- Closes the underside of a small air chamber on the wrist of a glove, and anchors it to the cloth below.
- Datum: the centre of the chamber's arc, on the cloth; z up.
- The chamber is an ABS cup, open downward, whose rim lands 1.5 mm above the cloth. Outline: radius 15 mm, cut straight at y −6, with 2.6 mm corners. Its wall is 1.6 mm thick.
- Five 7 mm tubes leave it from radius 16 mm, at 70, 36, 2, −32 and −66° clockwise from +y. A 7 mm hose leaves at x −9 toward −y, its end in a crimped ferrule 7.7 mm across. All have their centre lines 6 mm above the cloth.
- The cloth is soft neoprene, 2 mm thick, and flat only under the middle. Level with the datum it falls away beyond x −10 and x 12, and lies 2.3 mm lower at x −17 and 0.8 mm lower at x 17.
- The joint must stay airtight at 85 kPa, which lifts the cup with 34 N. A tug on the hose adds 30 N along −y.
- It lies under a cloth cover, against a moving wrist.
- 20,000 a year; never opened again.

A permanent airtight joint to an ABS cup suggests the same plastic and an ultrasonic weld, so this is an ABS moulding with a flat underside for the horn.

An energy director, 0.4 mm high with a 0.1 mm tip, runs all round under the middle of the cup's wall. It melts first and makes the seal. Inside it, a tongue 1.2 mm high and 1.2 mm thick fits the cup with 0.1 mm play and centres it for welding.

The plate is 1.5 mm thick and stands out 3.8 mm beyond the cup as a sewing rim. The tubes' undersides are 2.5 mm above the cloth, so they clear the rim by 1 mm. The hose's ferrule clears it by 0.65 mm.

Four 1.3 mm needle holes take the stitches. One lies between two tubes, two lie beyond the outer ones, and one is in the straight edge beside the hose. At the two sides the cloth falls away, and the stitches draw it up to the rim, by 2.3 mm at x −17 and 0.8 mm at x 17. Shared evenly, the 30 N tug would be 7.5 N for each, but the hose pulls 8 mm to the side of the holes' middle, so the stitch at x −17 takes about 12 N.

The part in build123d (millimetres):

```python
"""Distributor base."""

from build123d import *

STITCH_HOLE, STITCH_EDGE = 1.3, 1.8  # diameter of a needle hole, and from its middle to the rim's edge
MANIFOLD_R = 15
MANIFOLD_BACK = 6
MANIFOLD_WALL = 1.6
MANIFOLD_BASE = 1.5
MANIFOLD_RIM, FIRST_PORT, PORT_STEP = 3.8, 70, 34  # the rim's width; the angle of the cup's first tube and the step to the next, in degrees
DIRECTOR, DIRECTOR_TIP = 0.4, 0.1  # height and tip of the 90 degree energy director for its ultrasonic weld


def heading(x, y, angle):
    """A frame at (x, y) whose y axis is turned clockwise by angle."""
    return Pos(x, y) * Rot(0, 0, -angle)


def point(frame, *at):
    return (frame * Pos(*at)).position


def spot(frame, u, v):
    return tuple(point(frame, u, v))[:2]


def manifold_outline(inset):
    with BuildSketch() as sketch:
        Circle(MANIFOLD_R - inset)
        with Locations((0, inset - MANIFOLD_BACK)):
            Rectangle(3 * MANIFOLD_R, MANIFOLD_R, align=(Align.CENTER, Align.MAX), mode=Mode.SUBTRACT)
        fillet(sketch.vertices().filter_by(lambda v: v.Y < -1), max(2.6 - inset, 0.5))
    return sketch.sketch


# Welded ultrasonically under the distributor, with the horn on its flat underside; its rim is sewn to the wrap
rim, tongue, well = (manifold_outline(inset) for inset in (-MANIFOLD_RIM, MANIFOLD_WALL + 0.1, MANIFOLD_WALL + 1.3))
weld = Pos(0, 0, MANIFOLD_BASE) * manifold_outline(MANIFOLD_WALL / 2).wire()
with BuildPart() as piece:
    extrude(rim, amount=MANIFOLD_BASE)
    extrude(Pos(0, 0, MANIFOLD_BASE) * (tongue - well), amount=1.2)
    with BuildSketch(Plane.YZ):  # the energy director, all round under the middle of the wall
        with Locations((MANIFOLD_R - MANIFOLD_WALL / 2, MANIFOLD_BASE)):
            Trapezoid(2 * DIRECTOR + DIRECTOR_TIP, DIRECTOR, 45, align=(Align.CENTER, Align.MIN))
    sweep(path=weld)
    row = MANIFOLD_RIM - STITCH_EDGE
    with Locations(*[spot(heading(0, 0, angle), 0, MANIFOLD_R + row) for angle in (-90, FIRST_PORT - 2.5 * PORT_STEP, 90)], (0, -MANIFOLD_BACK - row)):
        Hole(STITCH_HOLE / 2)

result = piece.part
```
